Design the leaf that hangs a solar wing's lower corner on a satellite. The hinge axis lies in the board's mid-plane. The 1.2 mm board starts 4.2 mm from the axis and ends 17 mm below the hinge's middle; its cells are cropped from 4.45 out, 3.5 down to 12.45 out, 11.5 down. A bracket's cheeks, 2.4 mm in radius, stand 8.2 to 11 mm either side of the middle, on a base 2.6 mm below the axis. The pin runs in two bushes, 3 mm across and 3 long, with a 3.8 x 9.4 mm coil spring between them. The spring's 0.5 mm leg lies 1.65 mm behind the axis, reaches 3.8 mm out and presses the leaf open.

Open, the panel stands at 45 degrees to a rail face that lies 0.4 mm below the axis and begins 2.5 mm outboard; it must stop there. A 1.4 mm latch pin then rises square to that face, 0.35 mm outboard of the axis and 6 mm below the hinge's middle, to 1.85 mm from the axis. Allow 50 N on it. Stowed, a second panel's edge lies behind this one, 4.2 mm from the axis. Twenty a year.

The leaf is hinge, stop and latch catch at once, so I mill it from one piece of 7075.

Two knuckles of 2.4 mm radius, 4.9 to 7.9 mm either side of the middle, hold the bushes and leave 0.3 mm to the bracket's cheeks. The space between them is cleared for the spring. Behind the board a heel reaches 3.5 mm back, and takes the spring's leg on its front. A square notch, turned by 45 degrees, gives it a face that lands flat on the rail. The heel ends 3.8 mm from the axis, so the second panel's edge passes it by 0.4 mm.

Only the lower knuckle gets the latch step. Its floor is 1.85 mm from the axis and its face stands 0.1 mm from the pin, so the pin drops in freely. That leaves just 0.35 mm of metal over the bush, the thinnest spot that the latch pin loads; the 50 N should be tested there. The heel's inner edge is thinner still, 0.17 mm between the knuckles, but it thickens at 45 degrees.

A 1.4 mm slit takes the board and its glue, and two M1.6 screws clamp it.

CAD program (CadQuery, mm):

```python
"""Lower root leaf. The hinge axis is y, with the hinge's middle at y = 0; the board lies toward +x, down is -y, and behind the board is -z.
It is built with its corner toward +y, then mirrored."""

import math
import cadquery as cq

CLEARANCE = {1.6: 1.8, 2: 2.2, 2.5: 2.7, 3: 3.2}
SUNK_HEAD = {1.6: 2.6, 2: 4.48, 2.5: 5.6}  # the whole cone; JCIS 10-70 class 1 for M1.6, else ISO 10642
SUNK_BELOW = {1.6: 0.1, 2: 0.15, 2.5: 0.15}  # under the face, so that the standard's largest head is still flush
SUNK_MOUTH = {d: head + 2 * SUNK_BELOW[d] for d, head in SUNK_HEAD.items()}
HALF = 50
CELL_CROP = 8
WING_PITCH, WING_T, WING_Y = 78, 1.2, (8.5, 332)  # stowed, the knuckles leave 8.5 of each rail free
WING_NARROW = 34.8
WING_END = 328
ROOT_U, ROOT_W = WING_PITCH / 2, 50.4
ROOT_OPEN = 135
HINGE_Y, HINGE_HALF = 315, 11
KNUCKLE_R, KNUCKLE_L, FORK_L = 2.4, 3, 2.8
HINGE_PLAY, HINGE_FLOAT = 0.2, 0.3  # round a knuckle; along the pin, where board and frame grow unlike
FORK = (HINGE_HALF - FORK_L, HINGE_HALF)
EYE = (FORK[0] - HINGE_FLOAT - KNUCKLE_L, FORK[0] - HINGE_FLOAT)
LEAF_BACK, LEAF_FRONT, LEAF_REACH, LEAF_NOTCH = -1.6, 2.4, 26.5, 3.5
LEAF_ARM = WING_PITCH / 2 - WING_NARROW  # both leaves of a hinge line seat on the board's one straight edge
LEAF_CLEAR = KNUCKLE_R + HINGE_PLAY
LEAF_SLIT = WING_T + 0.2  # takes a board 10% over its size; epoxy fills the rest
RELIEF_D, RELIEF_SET = 1.6, 0.5  # lets the mating knuckle into a milled corner
LEAF_SCREWS = [(8, 12.5), (22.5, 15)]  # from the axis, from the hinge's middle
HEEL_BACK, HEEL_START, HEEL_END, HEEL_ROOT, KNUCKLE_FLAT = -3.5, 1.5, 3.8, 2.2, -2.2  # the heel lands on the rail, whose edge enters a vee
BUSH_D = 3
SPRING_WIRE = 0.5
SPRING_R = 1.65
LATCH_STEP = -0.45
LATCH_FLOOR = 1.85


def block(x0, x1, y0, y1, z0, z1):
    return cq.Workplane("XY").box(x1 - x0, y1 - y0, z1 - z0, centered=False).translate((x0, y0, z0))


def on_wing(u, w):
    """A place (u, w) of the wing-side face, as (x, z) from the root of the open wing."""
    turn = math.radians(180 - ROOT_OPEN)
    u, w = u - ROOT_U, w - ROOT_W
    return (u * math.cos(turn) + w * math.sin(turn), w * math.cos(turn) - u * math.sin(turn))


LEAF_TOP, LEAF_GUSSET = WING_Y[1] - HINGE_Y, WING_END - CELL_CROP - HINGE_Y
LEAF_OUTLINE = [(LEAF_CLEAR, LEAF_GUSSET), (LEAF_ARM, LEAF_GUSSET), (LEAF_ARM + CELL_CROP, WING_END - HINGE_Y), (LEAF_REACH, WING_END - HINGE_Y), (LEAF_REACH, LEAF_TOP), (LEAF_CLEAR + LEAF_NOTCH, LEAF_TOP), (LEAF_CLEAR, LEAF_TOP - LEAF_NOTCH)]
SPRING_FLOOR = -SPRING_R - SPRING_WIRE / 2
HEEL_CORNER = on_wing(ROOT_U + HEEL_ROOT, HALF)
LATCH_CORNER = on_wing(ROOT_U + LATCH_STEP, ROOT_W - LATCH_FLOOR)


def vee(corner, z=HEEL_BACK):
    """A square notch from its corner (x, z) back to z."""
    x, deep = corner[0], corner[1] - z
    return [(x - deep, z), (x + deep, z), corner]


# knuckle, arm and heel
leaf = (
    cq.Workplane("XZ")
    .moveTo(0, LEAF_FRONT)
    .threePointArc((-KNUCKLE_R, 0), (-math.sqrt(KNUCKLE_R**2 - KNUCKLE_FLAT**2), KNUCKLE_FLAT))
    .lineTo(*vee(HEEL_CORNER, KNUCKLE_FLAT)[0])
    .lineTo(*HEEL_CORNER)
    .lineTo(*vee(HEEL_CORNER)[1])
    .lineTo(HEEL_END, HEEL_BACK)
    .lineTo(HEEL_END, LEAF_BACK)
    .lineTo(LEAF_ARM, LEAF_BACK)
    .lineTo(LEAF_ARM, LEAF_FRONT)
    .close()
    .extrude(HINGE_HALF, both=True)
)
for y0, y1 in [(EYE[1], HINGE_HALF), (-HINGE_HALF, -EYE[1])]:
    leaf = leaf.cut(block(-LEAF_CLEAR, LEAF_CLEAR, y0, y1, HEEL_BACK, LEAF_FRONT))
leaf = leaf.cut(block(-LEAF_CLEAR, HEEL_START, -EYE[0], EYE[0], HEEL_BACK, LEAF_FRONT))
leaf = leaf.cut(block(0, LEAF_ARM, -EYE[0], EYE[0], SPRING_FLOOR, LEAF_FRONT))

# for the latch pin
step = cq.Workplane("XZ").polyline(vee(LATCH_CORNER)).close().extrude(-HINGE_HALF)
leaf = leaf.cut(step)

# The corner that grips the board between two cheeks.
clevis = (
    cq.Workplane("XY", origin=(0, 0, LEAF_BACK))
    .polyline(LEAF_OUTLINE)
    .close()
    .extrude(LEAF_FRONT - LEAF_BACK)
)
leaf = leaf.union(clevis).cut(block(LEAF_ARM, LEAF_REACH, 0, LEAF_TOP, -LEAF_SLIT / 2, LEAF_SLIT / 2))

relief = (
    cq.Workplane("XY", origin=(0, 0, HEEL_BACK))
    .pushPoints([(LEAF_CLEAR - RELIEF_SET, s * (EYE[1] + RELIEF_SET)) for s in (-1, 1)])
    .circle(RELIEF_D / 2)
    .extrude(LEAF_FRONT - HEEL_BACK)
)
leaf = leaf.cut(relief).mirror("XZ")

# countersunk from the back, tapped from the front
back = cq.Plane(origin=(0, 0, LEAF_BACK), xDir=(1, 0, 0), normal=(0, 0, -1))  # its y is down
leaf = (
    leaf.copyWorkplane(cq.Workplane(back))
    .pushPoints(LEAF_SCREWS)
    .cskHole(CLEARANCE[1.6], SUNK_MOUTH[1.6], 90, depth=-LEAF_BACK)
    .copyWorkplane(cq.Workplane("XY", origin=(0, 0, LEAF_FRONT)))
    .pushPoints([(x, -y) for x, y in LEAF_SCREWS])
    .hole(1.6, depth=LEAF_FRONT)
)
leaf = leaf.cut(cq.Workplane("XZ").circle(BUSH_D / 2).extrude(EYE[1], both=True))

result = leaf
```
